- Ties together the two side plates of a robot's track unit. Most of these parts also carry a free-turning plastic roller that supports the track.
- The plates' inner faces are 92 mm apart.
- One M4 screw comes through each plate, on the part's axis.
- Roller: 91.2 mm long, bore 9.7 mm.
- Load: on a stair edge one roller may carry the whole robot, 400 N.
- Runs without lubrication in mud and water.
- Eighty a year.

With eighty to make, the pin should need as little cutting as possible. Bright 6061 bar of 9.525 mm runs in the 9.7 mm roller with 0.175 mm of play, so its outside is left as bought. Each piece is faced to 92 mm and tapped at both ends.

The faced ends set the distance between the plates. They also leave the roller 0.8 mm of end play, so tightening the screws cannot pinch it.

For strength I take the 400 N at mid-span on a simply supported pin: 400 × 92/4 = 9,200 N mm. With a section modulus of 85 mm³ that is 108 MPa, comfortable for 6061-T6. The roller spreads the load along the pin, so the true figure is lower.

The M4 holes are 11 mm deep and stay near the ends, where bending is small. The middle is solid.

The model, in build123d:

```python
"""Roller pin. Spaces the side plates, and carries a roller."""

import math
from build123d import *

LEAD_IN = 0.5
TRACK_GAP = 92
PIN_D = 9.525
BASE = (Align.CENTER, Align.CENTER, Align.MIN)
UNIT = {"X": Vector(1, 0, 0), "Y": Vector(0, 1, 0), "Z": Vector(0, 0, 1)}


def across(axis, at):
    """The sketch plane square to an axis. Its coordinates are (y, z) across X, (x, z) across Y and (x, y) across Z."""
    return {"X": Plane.YZ.offset(at), "Y": Plane.XZ.offset(-at), "Z": Plane.XY.offset(at)}[axis]


def facing(axis, at, point, sign):
    """A place on that plane, with its own z along the axis (sign 1) or against it."""
    plane = across(axis, at)
    return Plane(plane.from_local_coords(point), x_dir=plane.x_dir, z_dir=UNIT[axis] * sign).location


def holes(axis, face, end, d, points=((0, 0),), mouth=0):
    """Holes from a face to an end, opened at 90 degrees to the diameter "mouth"."""
    with Locations(*[facing(axis, face, p, math.copysign(1, end - face)) for p in points]):
        Cylinder(d / 2, abs(end - face), align=BASE, mode=Mode.SUBTRACT)
        if mouth:
            Cone(mouth / 2, d / 2, (mouth - d) / 2, align=BASE, mode=Mode.SUBTRACT)


def turned(axis, outside, inside=None, edge=LEAD_IN):
    """A stepped round body. Outside and inside run as place, diameter, place, diameter, ... place; outer corners are chamfered."""
    def steps(row):
        return [(row[k + j], row[k] / 2) for k in range(1, len(row), 2) for j in (-1, 1)]

    ring = [Vector(p) for p in steps(inside or (outside[0], 0, outside[-1])) + steps(outside)[::-1]]
    points = []
    for before, here, after in zip(ring[-1:] + ring, ring, ring[1:] + ring[:1]):
        a, b = here - before, after - here
        if edge and here.Y and a.cross(b).Z > 0 and min(a.length, b.length) > 2.2 * edge:
            points += [here - a.normalized() * edge, here + b.normalized() * edge]
        else:
            points.append(here)
    with BuildSketch(Plane((0, 0, 0), x_dir=UNIT[axis], z_dir=UNIT["Z" if axis != "Z" else "Y"])) as section:
        Polygon(*points, align=None)
    revolve(section.sketch, Axis((0, 0, 0), UNIT[axis]))


with BuildPart() as pin:
    turned("X", (-TRACK_GAP / 2, PIN_D, TRACK_GAP / 2))
    for side in (1, -1):
        holes("X", side * TRACK_GAP / 2, side * (TRACK_GAP / 2 - 11), 4)

result = pin.part
```
